In a toy gearbox that runs indoors, this gear turns the motor's drive through a right angle and passes it on, spinning loose on a fixed 2 mm steel pin. Heights count from the motor's axis, which crosses the pin's: an 8-tooth, module 0.5 pinion with a 5.2 mm tip circle lies 4 to 9 mm from the pin and must be slowed 3.25 times, and a 37-tooth wheel of the same module, shifted by −0.3, stands 12 mm away on a parallel axis between −1 and +1 mm. A 4 mm boss supports the gear at −4.25 mm, the next gear on the pin begins at 2.9 mm, the torque reaches 9 mN m at stall, and 500,000 are needed each year.

Slowing an 8-tooth pinion 3.25 times takes 26 face teeth, and 12 mm centres with a 37-tooth wheel leave 11 teeth for the second mesh. Both sets are moulded as one acetal piece, which runs on steel with little grease.

The face teeth lie at 6.3 to 7.45 mm radius, under the motor pinion. Their tips stand at −1.7 mm, so the pinion dips in by 0.9 mm and the wheel passes 0.7 mm above. Their flanks lie flatter toward the outside, as the straight pinion requires.

The 11-tooth pinion is shifted by +0.3 to thicken its roots and match the wheel. A 4 mm hub above it spaces the next gear. The bore is 2.08 mm. Three gates feed the back of the disc in 0.3 mm dimples, outside the boss's thrust face, so their scars cannot rub.

The part in FreeCAD (millimetres):

```python
"""Crown gear. Face teeth for the motor pinion, round a pinion of its own; loose on the pin."""

import math
import FreeCAD as App
import Part
from FreeCAD import Vector

SMALL_LEAD_IN = 0.2
MODULE = 0.5
PRESSURE_ANGLE = 20
BACKLASH = 0.08
SHIFT = 0.3
CROWN_TEETH = 26
PINION_TEETH = 11
PIN_PLAY = 0.08
PIN_D = 2
PIN_HUB_D = 4
CROWN_D, CROWN_BACK, CROWN_ROOT, CROWN_TIP, CROWN_PINION_TOP, CROWN_TOP = 15, -4.2, -2.75, -1.7, 1.4, 2.8
CROWN_TOOTH = ((12.6, 0.95, 0.4), (13.8, 1.4, 0.33), (14.9, 1.6, 0.25))  # diameter, and the face tooth's width there at root and tip
GATES, DIMPLE_D, DIMPLE_DEPTH, DIMPLE_DRAFT = 3, 2, 0.3, 30  # pin gates lie in dimples under each wheel, outside its thrust face
CROWN_GATE_R = 3.3


def tan(degrees):
    return math.tan(math.radians(degrees))


def polar(radius, angle, z=0):
    return Vector(radius * math.cos(angle), radius * math.sin(angle), z)


def post(diameter, foot, top):
    """A round on the z axis."""
    return Part.makeCylinder(diameter / 2, top - foot, Vector(0, 0, foot))


def bore(diameter, foot, top, lead):
    """The room of a hole on the z axis: it widens toward a lead-in at foot."""
    r = diameter / 2
    profile = Part.makePolygon([
        Vector(0, 0, foot), Vector(r + lead, 0, foot), Vector(r, 0, foot + lead),
        Vector(r, 0, top), Vector(0, 0, top), Vector(0, 0, foot),
    ])
    return Part.Face(profile).revolve(Vector(0, 0, 0), Vector(0, 0, 1), 360)


def spur_outline(teeth, foot, shift=0):
    """Involute teeth with round roots, the first one on +x."""
    alpha, pitch_r = math.radians(PRESSURE_ANGLE), MODULE * teeth / 2
    base_r, root_r = pitch_r * math.cos(alpha), pitch_r - MODULE * (1.25 - shift)
    tip_r = pitch_r + MODULE * (1 + shift)
    start_r = max(base_r, root_r + 0.3 * MODULE)
    thickness = MODULE * (math.pi / 2 + 2 * shift * math.tan(alpha)) - BACKLASH / 2

    def half_angle(r):
        roll = math.acos(min(base_r / r, 1))
        return thickness / (2 * pitch_r) + math.tan(alpha) - alpha - math.tan(roll) + roll

    radii, pitch = [start_r + (tip_r - start_r) * f for f in (0, 0.45, 1)], 2 * math.pi / teeth
    arcs = []
    for middle in (k * pitch for k in range(teeth)):
        rising = [polar(r, middle - half_angle(r), foot) for r in radii]
        falling = [polar(r, middle + half_angle(r), foot) for r in reversed(radii)]
        following = polar(start_r, middle + pitch - half_angle(start_r), foot)
        arcs += [
            Part.Arc(*rising),
            Part.Arc(rising[-1], polar(tip_r, middle, foot), falling[0]),
            Part.Arc(*falling),
            Part.Arc(falling[-1], polar(root_r, middle + pitch / 2, foot), following),
        ]
    return Part.Wire([arc.toShape() for arc in arcs])


def spur(teeth, foot, top, shift=0):
    return Part.Face(spur_outline(teeth, foot, shift)).extrude(Vector(0, 0, top - foot))


def gate_dimples(radius, face):
    """The room of a ring of dimples in a wheel's underside, which take the scars of its gates."""
    r = DIMPLE_D / 2
    return [
        Part.makeCone(r, r - DIMPLE_DEPTH * tan(DIMPLE_DRAFT), DIMPLE_DEPTH, polar(radius, k * 2 * math.pi / GATES, face))
        for k in range(GATES)
    ]


def crown_tooth():
    """A face tooth on +x: its flanks lie flatter toward the outside, as the pinion asks."""
    roots, tips = [], []
    for side in (-1, 1):
        roots.append([Vector(diameter / 2, side * root / 2, CROWN_ROOT) for diameter, root, tip in CROWN_TOOTH])
        tips.append([Vector(diameter / 2, side * tip / 2, CROWN_TIP) for diameter, root, tip in CROWN_TOOTH])

    # root, tip and both ends are flat
    outlines = [points[0] + points[1][::-1] for points in (roots, tips)]
    outlines += [[roots[0][i], roots[1][i], tips[1][i], tips[0][i]] for i in (0, -1)]
    faces = [Part.Face(Part.makePolygon(points + points[:1])) for points in outlines]

    # the flanks twist from one diameter to the next
    for root, tip in zip(roots, tips):
        lines = [Part.makeLine(a, b) for a, b in zip(root, tip)]
        for inner, outer in zip(lines, lines[1:]):
            faces += Part.makeRuledSurface(inner, outer).Faces
    return Part.Solid(Part.Shell(faces))


tooth = crown_tooth()
teeth = [tooth.rotated(Vector(0, 0, 0), Vector(0, 0, 1), k * 360 / CROWN_TEETH) for k in range(CROWN_TEETH)]

gear = post(CROWN_D, CROWN_BACK, CROWN_ROOT).multiFuse(teeth + [
    spur(PINION_TEETH, CROWN_ROOT, CROWN_PINION_TOP, SHIFT),
    post(PIN_HUB_D, CROWN_PINION_TOP, CROWN_TOP),
]).removeSplitter()
gear = gear.cut(bore(PIN_D + PIN_PLAY, CROWN_BACK, CROWN_TOP, SMALL_LEAD_IN))
for dimple in gate_dimples(CROWN_GATE_R, CROWN_BACK):
    gear = gear.cut(dimple)

result = gear
Part.show(result)
```
